- A hose conduit ends inside the hollow tool flange of a robot. This part holds that end, yet lets the flange turn round it.
- Datum: the flange's front face, depths rearward.
- Flange: steel, with a 50 mm bore from 0 to 64.
- Front: the tool's bracket closes the bore at 0, with a 42 mm opening for the hoses.
- Rear: a plastic wear ring, snapped into the flange and with a 45 mm bore, begins at 59.8.
- Conduit: 34 mm outside. It comes in from the rear, and five hoses and two leads go on to the front.
- Motion: the conduit is held behind the forearm's roll axis, so the turns of forearm and flange add up to ±460° at up to 1,060°/s, without grease.
- It must not jam when damp, nor at 40 K above assembly temperature.
- 2,000 a year.

If the conduit were fixed to the flange, every turn would wring it. The bush therefore grips the conduit and slides in the steel bore. Acetal runs dry on steel and turns cleanly from tube.

It swells, and that sets the play. At 40 K warmer it gains 49.4 × 98 × 10⁻⁶ × 40 = 0.19 mm on the steel, and damp at 0.4% adds another 0.2. The outside is 49.4 mm, which gives 0.6 mm of play and leaves about 0.2 at worst.

The length of 58.5 mm fills the space between ring and bracket with 1.3 mm of end play. A bush of this length tilts by 0.6° at most, and it needs no clip.

Inside, a 33.5 mm seat, 16 long, holds the conduit tight. Ahead of it the bore opens to 42 mm for 37.5 mm, in line with the bracket's opening, so that the hoses can spread. A short 42 mm mouth behind leads the conduit in.

A seat as wide as the conduit would not hold surely: it would have no squeeze, and warm and damp it would open by 34 × (110 × 10⁻⁶ × 40 + 0.004) = 0.29 mm. At 33.5 mm the squeeze is 0.5 mm, of which about 0.2 is left at worst. The flexible conduit gives way to it, not the bush's 8 mm wall, so the play in the flange stays.

The model, in build123d:

```python
"""Conduit bush. The conduit's end sits tight in it. It turns freely in the flange's bore, with end play between the wear ring and the gripper bracket.

z = 0 is the bush's rear end, 59 mm behind the flange's front face, and z runs forward.
CONDUIT_BUSH_X gives stations along the same axis, on which the flange's front face lies at FLANGE_X.
"""

from build123d import *

FLANGE_X = 100
LEAD = 0.5
PASSAGE = 50
CONDUIT_D = 34
CONDUIT_SQUEEZE = 0.5  # the seat still grips the conduit when it is warm and damp
CONDUIT_BUSH_X = (41, 46, 62, FLANGE_X - 0.5)
CONDUIT_BUSH_PLAY = 0.6  # the acetal bush still turns in the steel flange when it is warm and damp
WAYS = {"+X": Plane.YZ, "-Y": Plane.XZ, "+Z": Plane.XY, "-X": -Plane.YZ, "+Y": -Plane.XZ, "-Z": -Plane.XY}


def sign(way):
    return -1 if isinstance(way, str) and way[0] == "-" else 1


def local(way, spot):
    """A spot in the coordinates of the plane that looks that way."""
    return (spot[0], -spot[1], *spot[2:]) if isinstance(way, str) and way in ("-X", "+Y", "-Z") else tuple(spot)


def plane(way, level=0):
    return (WAYS[way] if isinstance(way, str) else way).offset(sign(way) * level)


def outline(way, level, corners):
    """A face through corners (a, b) or (a, b, radius)."""
    corners = [local(way, c) for c in corners]
    if sum(a[0] * b[1] - a[1] * b[0] for a, b in zip(corners, corners[1:] + corners[:1])) < 0:
        corners.reverse()
    with BuildSketch(plane(way, level)) as sketch:
        Polygon(*[c[:2] for c in corners], align=None)
        for a, b, radius in (c for c in corners if len(c) > 2 and c[2]):
            fillet(sketch.vertices().sort_by_distance((a, b, 0))[0], radius)
    return sketch.sketch.face()


def revolved(profile):
    """A solid about z from (radius, z) corners."""
    with BuildPart() as body:
        revolve(outline("-Y", 0, profile), Axis.Z)
    return body.part


def turned(outside, inside=0, lead=LEAD):
    """A stepped round body from z = 0: (diameter, length) outside and inside, or one bore right through. Outer corners are chamfered."""
    def steps(rows):
        z, points = 0, []
        for d, length in rows:
            points += [(d / 2, z), (d / 2, z + length)]
            z += length
        return points

    inside = inside if isinstance(inside, list) else [(inside, sum(length for _, length in outside))]
    corners = [Vector(p) for p in steps(outside) + steps(inside)[::-1]]
    profile = []
    for before, here, after in zip(corners[-1:] + corners, corners, corners[1:] + corners[:1]):
        into, onward = here - before, after - here
        size = min(lead, into.length / 3, onward.length / 3)
        if size and here.X and into.cross(onward).Z > 0:
            profile += [here - into.normalized() * size, here + onward.normalized() * size]
        else:
            profile.append(here)
    return revolved([(p.X, p.Y) for p in profile])


start, grip, release, end = CONDUIT_BUSH_X
with BuildPart() as bush:
    add(turned([(PASSAGE - CONDUIT_BUSH_PLAY, end - start)], [(42, grip - start), (CONDUIT_D - CONDUIT_SQUEEZE, release - grip), (42, end - release)], 1))

result = bush.part
```
